At each corner of the square of tubes that carries a drone's tank, one part joins two level tubes to a landing leg. The datum is the point where the two tubes' axes would cross; x points outward along the square's diagonal and z up. The tubes, 25.4 mm outside, leave at 135° to either side of x; each ends 24 mm from the datum and has an upright 5.5 mm hole 37 mm from it. The leg, a 31.75 mm tube, crosses z = 0 with its axis at x = 20.1 and leans inward by 22.6° as it rises. It has a level 6.6 mm hole there, along x. A saddle lies against the leg's outer side, with an M6 thread in line with that hole. Each corner carries about 250 N at full thrust. Mud and chemicals reach it. 800 a year.

Two sockets at right angles and a leaning seat fit a solid block, so I mill it from 6061-T6 bar, with tilted set-ups for the seat and the sockets, and anodise it.

Each socket is 25.5 mm, from 48 mm out to the tube's end at 24 mm. That gives 24 mm of engagement, with an upright M5 bolt hole near the middle of it. The block is 33 mm high and its limbs are 30 mm wide, which leaves 3.75 mm above and below the tube and 2.25 mm beside it.

The leg's seat is a flat 12.2 mm from the leg's axis, hollowed to the tube's own radius. It wraps the leg by 3.7 mm, so the leg can't roll sideways. One 6.6 mm hole along x takes the M6 screw that clamps block and leg, and its head seats between the limbs at x = −27. The 6.5 mm fillets alone would leave a flat only 6.2 mm wide there, and the 10 mm head would ride 0.3 mm up on them. So the hole has an 11 mm spot face down to x = −27, which just clears the limbs' faces.

The model, in build123d:

```python
"""Gear node."""

import math
from collections import namedtuple
from build123d import *

SIDES = (1, -1)
KNUCKLE_FILLET = 6.5
LEG_D = 31.75
LEG_R, LEG_SPLAY = 506, 22.6  # a leg's axis meets the floor this far from the centre, and leans in along the diagonal
CROSS_D = 25.4
CROSS_AT = 250
CROSS_Z = 318
CROSS_END = 24
NODE_W, NODE_L, NODE_H, NODE_SEAT, NODE_BOLT_X, SADDLE_GAP = 30, 48, 33, 27, 37, 12.2
PITCH = {3: 0.5, 4: 0.7, 5: 0.8, 6: 1, 8: 1.25, 10: 1, 12: 1.5}
CLEAR = {3: 3.4, 4: 4.5, 5: 5.5, 6: 6.6, 8: 9}
DOWN = (0, 0, -1)
ALONG = (1, 0, 0)
ON = (Align.CENTER, Align.CENTER, Align.MIN)
Drilling = namedtuple("Drilling", "at way d deep kind blind")


def plain(d, at, way, deep, blind=False):
    return Drilling(Vector(at), Vector(way).normalized(), d, deep, "plain", blind)


def drill(holes):
    """Cuts holes into the part being built. A blind thread has three pitches of core hole below it."""
    for hole in holes:
        with Locations(Plane(hole.at, z_dir=hole.way)):
            Cylinder(hole.d / 2, hole.deep, align=ON, mode=Mode.SUBTRACT)
            if hole.kind == "tapped" and hole.blind:
                Cylinder(core_drill(hole.d) / 2, hole.deep + 3 * PITCH[hole.d], align=ON, mode=Mode.SUBTRACT)


def core_drill(d):
    return round(d - PITCH[d] + 0.01, 1)


def polar(r, degrees):
    return r * math.cos(math.radians(degrees)), r * math.sin(math.radians(degrees))


def outline(points, radius=0):
    """A face through these points, given either way round."""
    points = [Vector(p) for p in points]
    turn = sum(a.cross(b).Z for a, b in zip(points, points[1:] + points[:1]))
    with BuildSketch() as sketch:
        Polygon(*(points if turn > 0 else points[::-1]), align=None)
        if radius:
            fillet(sketch.vertices(), radius)
    return sketch.face()


def leg_r(z):
    return LEG_R - z * math.tan(math.radians(LEG_SPLAY))


def leg_plane(z, at=0):
    """On a leg's axis at that height, seen in the leg's diagonal plane from at: z runs up the leg, x outward."""
    way = Vector(-math.sin(math.radians(LEG_SPLAY)), 0, math.cos(math.radians(LEG_SPLAY)))
    return Plane(Vector(leg_r(z), 0, z) - Vector(at or (0, 0, 0)), x_dir=(way.Z, 0, -way.X), z_dir=way)


NODE_AT = (CROSS_AT * math.sqrt(2), 0, CROSS_Z)
NODE_WAYS = [Vector(*polar(1, side * 135)) for side in SIDES]
NODE_LEG_HOLE = [plain(CLEAR[6], (-NODE_SEAT, 0, 0), ALONG, NODE_SEAT + 6)]
NODE_SPOT_FACE = [plain(11, (-NODE_SEAT - 2, 0, 0), ALONG, 2)]  # cuts back the fillets, so that the M6 screw's head seats between the limbs
NODE_TUBE_HOLES = [plain(CLEAR[5], way * NODE_BOLT_X + Vector(0, 0, NODE_H / 2), DOWN, NODE_H) for way in NODE_WAYS]
NODE_SOCKETS = [plain(CROSS_D + 0.1, way * NODE_L, -way, NODE_L - CROSS_END, True) for way in NODE_WAYS]


def node_section():
    side = [NODE_WAYS[0] * along + Vector(*polar(across * NODE_W / 2, 45)) for along, across in ((NODE_L, 1), (NODE_L, -1))]
    half = [(NODE_W / math.sqrt(2) - 7, 7), *((v.X, v.Y) for v in side), (-NODE_SEAT, NODE_SEAT - NODE_W / math.sqrt(2))]
    with BuildSketch() as section:
        add(outline(half + [(x, -y) for x, y in half[::-1]]))
        fillet(section.vertices().filter_by(lambda v: abs(v.X + NODE_SEAT) < 0.01), KNUCKLE_FILLET)
    return section.sketch


def leg_saddle_cut(z, at, way):
    """Cuts the seat on a leg: a flat beside the leg's axis, hollowed to the tube. way: 1 outside the leg, -1 inside."""
    with Locations(leg_plane(z, at)):
        Cylinder(LEG_D / 2, 120, mode=Mode.SUBTRACT)
        with Locations((way * (SADDLE_GAP - 20), 0, 0)):
            Box(40, 120, 120, mode=Mode.SUBTRACT)


with BuildPart() as node:
    extrude(node_section(), amount=NODE_H / 2, both=True)
    leg_saddle_cut(CROSS_Z, NODE_AT, -1)
    drill(NODE_SPOT_FACE + NODE_SOCKETS + NODE_LEG_HOLE + NODE_TUBE_HOLES)

result = node.part
```
